Each wiping disc of a window cleaning robot is turned by a small motor through one worm stage. Design the worm.

Distances along the axis are from the motor's mounting face:
- Motor shaft: 2.3 mm across, 12 mm long. A boss round it stands 2.4 mm proud.
- Wheel: acetal, 67 teeth, module 0.8, pitch diameter 54.0 mm, right-handed helix of 7.2°. Its axis crosses at 24.5 mm, 30.2 mm to the side.
- Ball bearing 684 (4 × 9 × 4 mm) from 39.5 to 43.5 mm. The case holds it both ways, and it must take all thrust.
- The case's wall runs 5.2 mm from the worm's axis on the side away from the wheel, and its room ends at 45.8 mm. From 38 mm on, the walls that hold the bearing leave only 7.6 mm across for what turns beside it.

Ratio 67:1. The motor runs at 4,700 rpm in both directions, and the disc takes up to 2 N m. The mesh is greased. There are two in a robot, so 200,000 a year.

The centre distance leaves a pitch diameter of 2 × 30.2 − 54.0 = 6.4 mm, and 67:1 on 67 teeth means one start. The thread is 13 mm long. Contact runs only about 0.8 / tan 20° = 2.2 mm to each side of the middle, so that covers it with room to spare.

At 2 N m the wheel pushes along the worm with 2 / 0.027 = 74 N, one way or the other. The motor's own bearings shouldn't carry this. So the 684 bearing sits between a 5.4 mm collar and a groove for an E-clip, and takes it both ways.

The shank starts 3.5 mm from the motor, clear of its boss. Its 2.28 mm bore is pressed over 8.5 mm of shaft.

Free-cutting brass turns quickly and runs well on greased acetal. Bore, shank and thread are cut in one chucking, so they run true to each other. Necks of 4.2 mm at both ends let the threading tool run out.

CAD program (build123d, mm):

```python
"""Worm. One start, right-handed, about the middle of its thread. Its bearing takes the thrust both ways, between the collar and an E-clip."""

from math import asin, cos, degrees, pi, radians, tan
from build123d import *

MODULE = 0.8
WORM_D = 6.4
BACKLASH = 0.16
HELIX = degrees(asin(MODULE / WORM_D))
LEAD = pi * MODULE / cos(radians(HELIX))
MOTOR_SHAFT = 2.3
WORM_THREAD, WORM_SHANK, WORM_COLLAR, WORM_BORE = 6.5, (21, 6), 5.4, 9  # half length; distance of its motor end from the thread's middle, diameter; diameter; depth
WORM_NECK, WORM_NECK_ENDS = 4.2, (-11.5, 13)
TAIL_BEARING = (4, 9, 4)
TAIL_X = 15
WORM_HOLE = MOTOR_SHAFT - 0.02
TAIL_D = TAIL_BEARING[0] + 0.005
E_CLIP = (3.2, 7, 0.6)  # DIN 6799: groove, outside, thickness


def turned(*corners):
    """A solid of revolution about z through (radius, z) corners; a third size rounds a corner."""
    section = Face(Wire.make_polygon([(r, 0, z) for r, z, *_ in corners]))
    for r, z, rounding in (corner for corner in corners if len(corner) == 3):
        section = section.fillet_2d(rounding, [section.vertices().sort_by_distance((r, 0, z))[0]])
    return Solid.revolve(section, 360, Axis.Z)


def pin(at, z0, z1, d):
    return Solid.make_cylinder(d / 2, abs(z1 - z0), Plane((at[0], at[1], min(z0, z1))))


WORM_TIP_D, WORM_ROOT_D = WORM_D + 2 * MODULE, WORM_D - 2.5 * MODULE
GROOVE_FLOOR = LEAD / 2 + BACKLASH / 2 - 2.5 * MODULE * tan(radians(20))
TAIL_END = TAIL_X + TAIL_BEARING[2]
CLIP_GROOVE_W, WORM_END = E_CLIP[2] + 0.05, TAIL_END + 1.7
WORM_RUN_OUT = WORM_THREAD + (WORM_TIP_D - WORM_NECK) / 2
WORM_PROFILE = [
    (TAIL_D - 0.6, WORM_END), (TAIL_D, WORM_END - 0.3), (TAIL_D, TAIL_X), (WORM_COLLAR, TAIL_X), (WORM_COLLAR, WORM_NECK_ENDS[1]), (WORM_NECK, WORM_NECK_ENDS[1]),
    (WORM_NECK, WORM_RUN_OUT), (WORM_TIP_D, WORM_THREAD), (WORM_TIP_D, -WORM_THREAD), (WORM_NECK, -WORM_RUN_OUT),
    (WORM_NECK, WORM_NECK_ENDS[0]), (WORM_SHANK[1], WORM_NECK_ENDS[0]), (WORM_SHANK[1], -WORM_SHANK[0]),
]

root, over = WORM_ROOT_D / 2, WORM_TIP_D / 2 + 0.2
mouth = GROOVE_FLOOR / 2 + (over - root) * tan(radians(20))
groove = Face(Wire.make_polygon([(root, 0, -GROOVE_FLOOR / 2), (over, 0, -mouth), (over, 0, mouth), (root, 0, GROOVE_FLOOR / 2)]))
turn = Solid.sweep(groove, Wire([Edge.make_helix(LEAD, LEAD, root)]), is_frenet=True)
with BuildPart() as worm:
    add(Rot(0, 0, 100) * turned((0, WORM_END), *[(d / 2, z) for d, z in WORM_PROFILE], (0, -WORM_SHANK[0])))
    add(pin((0, 0), -WORM_SHANK[0], WORM_BORE - WORM_SHANK[0], WORM_HOLE), mode=Mode.SUBTRACT)
    add(pin((0, 0), TAIL_END, TAIL_END + CLIP_GROOVE_W, WORM_COLLAR) - pin((0, 0), TAIL_X, WORM_END, E_CLIP[0]), mode=Mode.SUBTRACT)
    for k in range(-4, 4):
        add(Pos(0, 0, k * LEAD) * turn, mode=Mode.SUBTRACT)

result = worm.part
```
